This part holds both ball bearings of a small fan motor in line and carries its stator. Measure from its rear end, z = 0.

The bearings are 3 × 8 × 4 mm. One fills z = 0 to 4, the other z = 20.5 to 24.5, and both outer rings are bonded in. A 4.5 N preload pushes the two outer rings towards each other. The outer rings start at 6.8 mm diameter; the inner rings, up to 4.6 mm, and the 3 mm shaft must turn free.

The stator stack has a 10.6 mm bore and is glued on from the front, at z = 14.5 to 22.5. Behind it, an insulator and a circuit board have 12.6 mm holes for this part. A plastic frame is moulded round z = 0 to 6.5. The rotor leaves room up to z = 30.

Motor torque is about 14 N·mm, air up to 70 °C. We need 60,000 a year.

Two bearing seats in line, to a few hundredths of a millimetre, call for a machined part, and the volume suits bar work. I turn it from free-cutting brass C360, which gives short chips and clean bores.

The seats are 8.02 mm, H7, leaving a little room for the bonding compound. Between them the bore narrows to 7 mm. That leaves a shoulder 0.5 mm wide at each seat, which stops the outer ring and touches nothing that turns, since the outer ring begins at 6.8 mm.

Outside, the rear part is 12 mm, which passes the 12.6 mm holes. At z = 14.5 it steps down to 10.5 mm. The step sets the stator's height, and 0.05 mm all round is left for glue. The wall over the front seat is then 1.2 mm.

The tube is 25 mm long, so it stands 0.5 mm past the front bearing. Chamfers of 0.3 mm lead in the bearings and the stack.

The part in CadQuery (millimetres):

```python
"""Bearing tube. An H7 bearing seat at each end, and a shoulder for the stator. The knurl on the moulded-in end is left plain.
The rear end lies at z = 2.5 here, so each z is 2.5 more than when measured from that end"""

import cadquery as cq

CHAMFER = 0.3
BEARING_W = 4
BEARING_LEVELS = (2.5, 23)
TUBE_D, TUBE_SEAT_D, TUBE_BORE, BEARING_SEAT_D, TUBE_Z, TUBE_TOP_Z = 12, 10.5, 7, 8.02, BEARING_LEVELS[0], 27.5
STACK_Z = 17

seat, bore, stator, c = BEARING_SEAT_D / 2, TUBE_BORE / 2, TUBE_SEAT_D / 2, CHAMFER
rear, front = TUBE_Z + BEARING_W, BEARING_LEVELS[1]

result = (
    cq.Workplane("XZ")
    .polyline([
        (seat + c, TUBE_Z), (TUBE_D / 2, TUBE_Z), (TUBE_D / 2, STACK_Z), (stator, STACK_Z), (stator, TUBE_TOP_Z - c),
        (stator - c, TUBE_TOP_Z), (seat + c, TUBE_TOP_Z), (seat, TUBE_TOP_Z - c), (seat, front), (bore, front), (bore, rear),
        (seat, rear), (seat, TUBE_Z + c),
    ])
    .close()
    .revolve(360, (0, 0, 0), (0, 1, 0))
)
```
